This propeller pumps pool water upward through a duct in a cleaning robot. A magnet below a closed wall turns it. z counts up from that wall; mm.

- It turns anticlockwise seen from above, at up to 2,400 rpm and 0.2 N m.
- Duct: 82 bore from z 22; a grille starts at z 69.
- Fixed pin, 6 across, with a thrust washer whose top is at z 15 and a retaining clip at z 46.9. A post 13.2 across surrounds the pin up to z 12.
- Two bushes, 6 x 8 x 10 with flanges 12 x 1, are pressed in.
- A ring magnet sealed in PP, 41 x 17 x 9 with three keyways, is welded in with its lower face at z 2.5. It pulls down with 40 N and can pass 0.5 N m.
- Leaves and grit pass through. Trapped air must escape, and the bushes need water.
- 1,500 a year.

Blades, magnet seat and bearing tube belong in one piece, so I mould it in PP-GF30, which stands pool water and holds thin blades stiff.

The hub is 46 across and 43 high, open below for the ring magnet. Three keys inside pass the torque. A central tube takes one bush at each end, far apart against tilting; the lower bush's flange runs on the thrust washer.

Three blades reach 79 across, leaving about 1.5 to the duct. Each sweeps 100° and rises 15, its low edge leading in the anticlockwise turn, so it drives water up. Since three times 100° is less than a full turn, the blades do not overlap and the mould opens straight along the axis. They are 2.8 thick in the middle and thin to 0.9 at both edges to chop leaves.

Three 4 mm vents in the hub's top let air out and water in to the bushes.

The model, in FreeCAD:

```python
"""Left hand propeller. z = 0 is its lower rim, 2.5 above the closed wall; CUP_TOP (that wall), PIN_SEAT and PROP_Z count from the robot's own zero."""

import math
import FreeCAD as App
import Part
from FreeCAD import Vector

WALL = 3
CUP_TOP = 242
PIN_SEAT = 254
PROP_Z, PROP_H, PROP_R, PROP_HUB_R, WET_RING = CUP_TOP + 2.5, 43, 39.5, 23, (41, 17, 9)
BLADES, BLADE_SWEEP, BLADE_FROM, BLADE_RISE = 3, 100, 25, 15
VENT_D, VENT_R, THRUST_WASHER = 4, 10, (12, 6.1, 1.5)
PIN_COLLAR = 1.5
PROP_BUSH = (6, 8, 10, 12)
PROP_TUBE = PIN_SEAT + PIN_COLLAR + THRUST_WASHER[2] + 1 - PROP_Z

ORIGIN, AXIS_Z = Vector(0, 0, 0), Vector(0, 0, 1)


def section(angle, *points):
    """A closed wire through (r, z) points, in the half plane at this angle about z."""
    c, s = math.cos(math.radians(angle)), math.sin(math.radians(angle))
    corners = [Vector(r * c, r * s, z) for r, z in points]
    return Part.makePolygon(corners + corners[:1])


def half_section(*points):
    """A face through (r, z) points, to revolve about z."""
    return Part.Face(section(0, *points))


def block(length, width, height, lean=0.6):
    """A drafted rib, pad or pocket that stands on z = 0; a negative height hangs down."""
    inset = abs(height) * math.tan(math.radians(lean))
    wires = []
    for z, d in ((0, 0), (height, inset)):
        x, y = length / 2 - d, width / 2 - d
        wires.append(Part.makePolygon([Vector(-x, -y, z), Vector(x, -y, z), Vector(x, y, z), Vector(-x, y, z), Vector(-x, -y, z)]))
    return Part.makeLoft(wires, True, True)


def polar(shape, count, start=0):
    """Copies of a shape, evenly turned about z."""
    return [shape.rotated(ORIGIN, AXIS_Z, start + 360 * k / count) for k in range(count)]


def blade_stations(hand):
    """Angle, height and thickness along a blade: it thins to an edge at both ends, to chop leaves."""
    return [(hand * BLADE_SWEEP * k / 6, BLADE_FROM + BLADE_RISE * k / 6, t) for k, t in enumerate((0.9, 2, 2.6, 2.8, 2.6, 2, 0.9))]


def under_blade(hand):
    """The room under a blade's middle surface."""
    near, far, low = PROP_HUB_R - 2, PROP_R + 6, BLADE_FROM - 5
    wires = []
    for angle, z, _ in blade_stations(hand):
        wires.append(section(angle, (near, low), (far, low), (far, z), (near, z)))
    ramp = Part.makeLoft(wires, True, False, False, 8)
    wires = []
    for turn, top in ((angle, z), (angle + 5 * hand, low + 1)):  # it falls away behind the blade
        wires.append(section(turn, (near, low), (far, low), (far, top), (near, top)))
    return ramp.fuse(Part.makeLoft(wires, True, True))


hand = -1

r, mouth, tube, waist = PROP_HUB_R, WET_RING[0] / 2, PROP_TUBE, BLADE_FROM - 2

# under a blade the hub's draft goes on upward
root = half_section((r - 1, waist), (r, waist), (r + 0.4, PROP_H), (r - 1, PROP_H)).revolve(ORIGIN, AXIS_Z, 360)
root = root.common(under_blade(hand))

wires = []
for angle, z, t in blade_stations(hand):
    wires.append(section(angle, (r - 1, z - t / 2), (PROP_R, z - t / 2), (PROP_R, z + t / 2), (r - 1, z + t / 2)))
blade = Part.makeLoft(wires, True, False, False, 8)

prop = half_section((mouth + 0.6, 0), (r - 0.4, 0), (r, waist), (r - 0.35, PROP_H - 1.5), (r - 1.5, PROP_H), (PROP_BUSH[1] / 2, PROP_H), (PROP_BUSH[1] / 2, tube), (6.1, tube), (6.6, PROP_H - WALL),
                    (mouth - 1.1, PROP_H - WALL), (mouth - 0.5, WET_RING[2]), (mouth, WET_RING[2]), (mouth + 0.2, 0.4)).revolve(ORIGIN, AXIS_Z, 360)
# both corners of the hub's ceiling are rounded
prop = prop.makeFillet(1, [e for e in prop.Edges if abs(e.CenterOfMass.z - (PROP_H - WALL)) < 0.01])

rib = block(r - 6.5, 2, -18, lean=1).translated(Vector((r + 4) / 2, 0, PROP_H - 1))
prop = prop.fuse(polar(rib, BLADES, 60))

# keys of the ring magnet
key = block(3.4, 3.6, 2 - PROP_H, lean=0.9).translated(Vector(mouth, 0, PROP_H - 1))
prop = prop.fuse(polar(key, BLADES))

# vents: they let the hub's air out, and water in to the bushes
vent = Part.makeCylinder(VENT_D / 2, WALL + 0.5, Vector(VENT_R, 0, PROP_H - WALL - 0.5))
prop = prop.cut(polar(vent, BLADES))

prop = prop.fuse(polar(root, BLADES))
prop = prop.fuse(polar(blade, BLADES))

result = prop.removeSplitter()
Part.show(result)
```
